- Needed: 100,000 a year, for the open side of a tape dispenser's head. The part closes the head and holds the outer ends of what spans it.
- Datum: roller axis, x to the rear, y up, mm.
- Two 8 mm rods end on its inner face, at (0, 0) and (9.5, 39.5). Each takes an M4 screw with a head 8 across.
- A moulded tab, 10.6 x 3.2, passes through at (-6, 27).
- The roller, 40 across, must touch the carton before the plate's front edge does. Blade tips at (-27, 28.6) must stay behind that edge.
- A finger tab passes outward below the plate; its highest corner is at (17, -21), and it swings down from there.
- A tape roll 140 across, centred at (101.5, 65), is pushed on past the rear edge.
- Load: half of 50 N from the roller, in the plate's plane. Damp at times.

With only about 25 N in its own plane, this plate needs no special steel: 1.5 mm DC01, blanked from coil, embossed and powder coated.

The front edge passes 17.7 mm from the roller's axis, so the roller leads by about 2 mm, while the rounded upper corner still covers the blade tips. The rear edge stops 20 mm behind the axis, more than 10 mm from a full roll. The lower rear corner has an 11 mm radius and clears the finger tab by about 3 mm.

A drop-shaped bead, raised 1.2 mm outward, stiffens the plate round the roller's screw. Inside it a dimple returns to the plate's own level, so the rod's end and the screw's head clamp flat metal. Both screw holes are 4.5. The 11 x 3.6 slot leaves the tab 0.2 mm all round, less the coating.

CAD program (CadQuery, mm):

```python
"""Cheek plate.

x to the rear and y up, but the roller's axis lies at ROLLER_AT, not at the origin; z outward, from the plate's flat outer face.
"""

import math
import cadquery as cq

ROLLER_AT = (-64.5, 22)
SHROUD_AT = (-55, 61.5)
PLATE_T, SCREW_HOLE = 1.5, 4.5
SLOT_AT, SLOT_L, SLOT_H, SLOT_R = (-70.5, 49), 11, 3.6, 0.75
NOSE = [(-93.5, 54.5, 6), (-77.5, 4.5, 17)]
CHEEK = [*NOSE, (-63, 4.5, 2), (-61, -0.5, 3), (-45, 4.5, 11), (-44.5, 78.5, 10)]
STEP_W = 2.5
EMBOSS_R = 3
DROP_R, DROP_TIP_AT, DROP_TIP_R, DIMPLE_R, DROP_H = 14, (-58, 44), 3.5, 7.5, 1.2


def outline(corners):
    """A prism with rounded corners, 5 to each side of z = 0."""
    body = cq.Workplane("XY").polyline([c[:2] for c in corners]).close().extrude(5, both=True)
    for x, y, r in corners:
        body = body.edges(cq.selectors.NearestToPointSelector((x, y, 0))).fillet(r)
    return body


def rim(centre, radius, angle):
    """The point of a circle at an angle in radians."""
    return (centre[0] + radius * math.cos(angle), centre[1] + radius * math.sin(angle))


def cheek_relief():
    """A die block with its face on z = 0, with the raised drop and its dimple."""
    dx, dy = DROP_TIP_AT[0] - ROLLER_AT[0], DROP_TIP_AT[1] - ROLLER_AT[1]
    along = math.atan2(dy, dx)
    lean = math.acos((DROP_R - DROP_TIP_R) / math.hypot(dx, dy))
    left, right = along + lean, along - lean
    wide_r, narrow_r = DROP_R + STEP_W / 2, DROP_TIP_R + STEP_W / 2

    drop = (
        cq.Workplane("XY")
        .moveTo(*rim(ROLLER_AT, wide_r, left))
        .threePointArc(rim(ROLLER_AT, wide_r, along + math.pi), rim(ROLLER_AT, wide_r, right))
        .lineTo(*rim(DROP_TIP_AT, narrow_r, right))
        .threePointArc(rim(DROP_TIP_AT, narrow_r, along), rim(DROP_TIP_AT, narrow_r, left))
        .close()
        .extrude(DROP_H, taper=math.degrees(math.atan2(STEP_W, DROP_H)))
    )
    dimple = cq.Workplane(
        obj=cq.Solid.makeCone(
            DIMPLE_R + STEP_W / 2,
            DIMPLE_R - STEP_W / 2,
            DROP_H,
            pnt=cq.Vector(*ROLLER_AT, DROP_H),
            dir=cq.Vector(0, 0, -1),
        )
    )
    block = (
        cq.Workplane("XY")
        .box(320, 320, 20, centered=(True, True, False))
        .translate((0, 0, -20))
        .union(drop)
        .cut(dimple)
    )
    # the level edges of the steps, without those of the block itself
    return (
        block.edges()
        .filter(
            lambda e: abs(e.startPoint().z - e.endPoint().z) < 0.01
            and max(abs(e.Center().x), abs(e.Center().y)) < 150
        )
        .fillet(EMBOSS_R)
    )


form = cheek_relief()
window = (
    cq.Workplane("XY")
    .center(*SLOT_AT)
    .rect(SLOT_L, SLOT_H)
    .extrude(5, both=True)
    .edges("|Z")
    .fillet(SLOT_R)
)
holes = (
    cq.Workplane("XY")
    .pushPoints([ROLLER_AT, SHROUD_AT])
    .circle(SCREW_HOLE / 2)
    .extrude(5, both=True)
)

result = (
    outline(CHEEK)
    .intersect(form)
    .cut(form.translate((0, 0, -PLATE_T)))
    .cut(window)
    .cut(holes)
)
```
